The sloping control panel of a driverless truck is a plastic shell 4 mm thick. Four equal supports hold it, two on the steel side walls and two on a steel post.

Requirements for one support:

- It joins a flat steel face that stands square to the panel. The post's face runs up past the panel; a side wall's ends 27 mm below the panel's underside.
- The panel lies on it. The panel's two 4.5 mm holes are 36 mm out from that steel face and 70 mm apart along it.
- The panel is fitted and removed from above, with M4 × 8 button-head screws. Nobody can hold a nut underneath.
- Someone may lean on the panel with 300 N, all of it over one support.
- Below the panel, 60 mm of depth is free.
- Dry indoor use; 1,200 pieces a year.

A bent angle does this with one fold: one flange under the panel, one leg welded to the wall or post.

The screws reach 4 mm below the shell, so I use 4 mm S235 and tap M4 straight into the flange. That uses the whole thread and needs no nut.

The flange is 46 mm wide, 10 beyond the screws, and 96 long, 13 beyond each screw. With 300 N at 36 mm, the bend sees 10.8 N m over a section modulus of 256 mm³, or 42 MPa. The 46 mm leg stays within the free depth. On a side wall its upper 27 mm stand free and see the same 42 MPa as the bend; the lower 19 mm lap the wall, which leaves the 96 mm lower edge and 19 mm of each end to weld. The inside radius equals the thickness. The holes are symmetrical about the middle, so the same piece fits all four places.

The part in FreeCAD (millimetres):

```python
"""Console angle."""

import math
import FreeCAD as App
import Part
from FreeCAD import Vector

CONSOLE_ANGLE = (46, 46, 96, 4)
CONSOLE_SCREW_OUT = 36
CONSOLE_SCREW_PITCH = 70


def span(middle, size):
    return middle - size / 2, middle + size / 2


def make_console_angle():
    """The flange's top lies on z = 0, the leg's back on x = 0."""
    flange, leg, length, t = CONSOLE_ANGLE
    y = min(span(0, length))
    bend = 2 * t  # outside radius; the inside radius is t
    diagonal = Vector(-1, 0, 1).normalize()
    centre = Vector(bend, y, -bend)

    a = Vector(0, y, -leg)
    b = Vector(0, y, -bend)
    c = Vector(bend, y, 0)
    d = Vector(flange, y, 0)
    e = Vector(flange, y, -t)
    f = Vector(bend, y, -t)
    g = Vector(t, y, -bend)
    h = Vector(t, y, -leg)
    section = Part.Wire([
        Part.LineSegment(a, b).toShape(),
        Part.Arc(b, centre + diagonal * bend, c).toShape(),
        Part.LineSegment(c, d).toShape(),
        Part.LineSegment(d, e).toShape(),
        Part.LineSegment(e, f).toShape(),
        Part.Arc(f, centre + diagonal * t, g).toShape(),
        Part.LineSegment(g, h).toShape(),
        Part.LineSegment(h, a).toShape(),
    ])
    angle = Part.Face(section).extrude(Vector(0, length, 0))

    for screw_y in span(0, CONSOLE_SCREW_PITCH):
        angle = angle.cut(Part.makeCylinder(4 / 2, t, Vector(CONSOLE_SCREW_OUT, screw_y, -t)))
    return angle


result = make_console_angle()
Part.show(result)
```
